A small drone's body has a seat for a camera lens under its nose, and the version without a camera needs that seat closed for good. The seat is a 5.9 mm circle on a flat ABS face that leans 22° from the vertical. From its centre a hole, round and 3.4 mm across on that face, runs level, not square to the face, through about 1.5 mm of wall. The part is pushed in from straight ahead, sees only handling and dry rooms, and must not go in upside down. 200,000 are used a year.

Nothing loads this part, so it only has to fit, look finished and go in one way. It is moulded in ABS, like the face it is glued to.

The head is 5.7 mm across, which leaves 0.1 mm all round in the seat, and 1 mm thick, measured level, with a 0.3 mm rounded edge. A spigot, 3.2 mm across on the same slant and 1.6 mm long, enters the hole with 0.1 mm all round for glue and has a 0.2 mm chamfer to find its way in.

The spigot runs level while the head leans 22°. Turned upside down, the head would stand 44° off the face, so a wrong fit shows at once. The mould opens along the spigot and parts on the slanted back of the head.

The spigot is hollow, with a 0.55 mm wall round a 2.1 mm bore. A solid one would put a thick spot behind the visible face and could leave a sink mark. A wall of 0.9 mm could still leave a faint ring there: it would be nearly as thick as the head, which measures 0.93 mm square to its face, and about 60% of that, 0.56 mm, is the usual limit.

The part in CadQuery (millimetres):

```python
"""Chin blank. Closes the lens seat of the camera version; its slanted head turns it the right way up.

Drawn in its place in the drone: straight ahead is -y, up is +z, and the seat's centre, on the chin's face, is at (0, -21.2, 5.7).
"""

import math

import cadquery as cq

LEAD_IN = 0.2
CHIN_Y, CHIN_Z, CHIN_TILT = -21.2, 5.7, 22
CHIN_BORE = 3.4
BLANK_D, BLANK_T, BLANK_EDGE_R = 5.7, 1, 0.3
BLANK_SPIGOT, GLUE_GAP = 1.6, 0.2
SPIGOT_WALL = 0.55  # under 60% of the head's thickness, so that no ring sinks into its face
CHIN_AXIS = (0, -math.cos(math.radians(CHIN_TILT)), -math.sin(math.radians(CHIN_TILT)))


def along_chin(diameter, start, stop):
    """A circle on the chin's face, drawn straight ahead from start to stop."""
    plane = cq.Plane(origin=(0, CHIN_Y - start, CHIN_Z), xDir=(1, 0, 0), normal=CHIN_AXIS)
    outline = cq.Workplane(plane).circle(diameter / 2).val()
    return cq.Workplane(obj=cq.Solid.extrudeLinear(outline, [], cq.Vector(0, start - stop, 0)))


spigot = CHIN_BORE - GLUE_GAP
result = (
    along_chin(BLANK_D, 0, BLANK_T)
    .faces("<Y").edges().fillet(BLANK_EDGE_R)
    .union(along_chin(spigot, -BLANK_SPIGOT, 0))
    .faces(">Y").edges().chamfer(LEAD_IN)
    .cut(along_chin(spigot - 2 * SPIGOT_WALL, -BLANK_SPIGOT, 0))
)
```
